Printed information is needed on the top of a round steel instrument cover. Positions are from the cover's axis.

- The cover is 41 across, with its top edge rounded at 2.5.
- At the centre is a D-shaped plug opening, 18.3 x 9.8.
- Two posts stand 12.5 to either side on lock washers 4.8 across. The washers go on after the label and must bite bare steel, since they are part of the earth path.
- A 3 mm status light shows 14 in front of the axis; air must pass round it through a 3.3 hole in the cover.
- Clean room use, with occasional 85 °C bakes.
- 5,000 a year.

The flat part of the cover is 41 less two radii of 2.5, so the label is a 36 mm disc. Any larger and its edge would lift over the curve.

It is white adhesive polyester, 0.1 thick, cut on a steel-rule die. Such a die prefers one smooth opening to three with thin strips between them, so a single window takes in the plug and both posts. It is 32 long and 11.2 wide, tapers towards the posts, and has corners rounded at 2 and 3. Its ends stand 16 from the axis. At 15 the washers would clear them by only 0.1, which careful placing cannot save: a washer's 3.1 bore can shift 0.125 on the post's 2.85 thread, and the thread 0.225 in the cover's 3.3 hole, so a washer could ride 0.25 onto the label instead of biting steel. With the ends at 16 the washers clear the window by 0.7 at the least, on its sloping sides. Their play takes 0.35 of that and the rest is for cutting and placing, so the label must still be placed carefully.

The light has its own 3.3 hole, matching the cover's, so the air gap stays open. The web between that hole and the rim is 2.35; the narrowest is 2, at the window's ends.

CAD program (CadQuery, mm):

```python
"""Top label."""

import cadquery as cq

LED_Y = -14
LED_HOLE = 3.3
LABEL_T, TOP_LABEL_D = 0.1, 36
WINDOW_HALF = [(8, -5.6, 3), (16, -1.8, 2), (16, 1.8, 2), (8, 5.6, 3)]  # x, y, radius: round plug and posts
LABEL_WINDOW = WINDOW_HALF + [(-x, -y, radius) for x, y, radius in WINDOW_HALF]


def rounded(corners, height):
    outline = cq.Workplane("XY").polyline([corner[:2] for corner in corners]).close().extrude(height)
    for x, y, radius in corners:
        corner = cq.selectors.NearestToPointSelector((x, y, height / 2))
        outline = outline.edges("|Z").edges(corner).fillet(radius)
    return outline


label = (
    cq.Workplane("XY")
    .circle(TOP_LABEL_D / 2)
    .moveTo(0, LED_Y)
    .circle(LED_HOLE / 2)
    .extrude(LABEL_T)
    .cut(rounded(LABEL_WINDOW, LABEL_T))
)

result = label
```
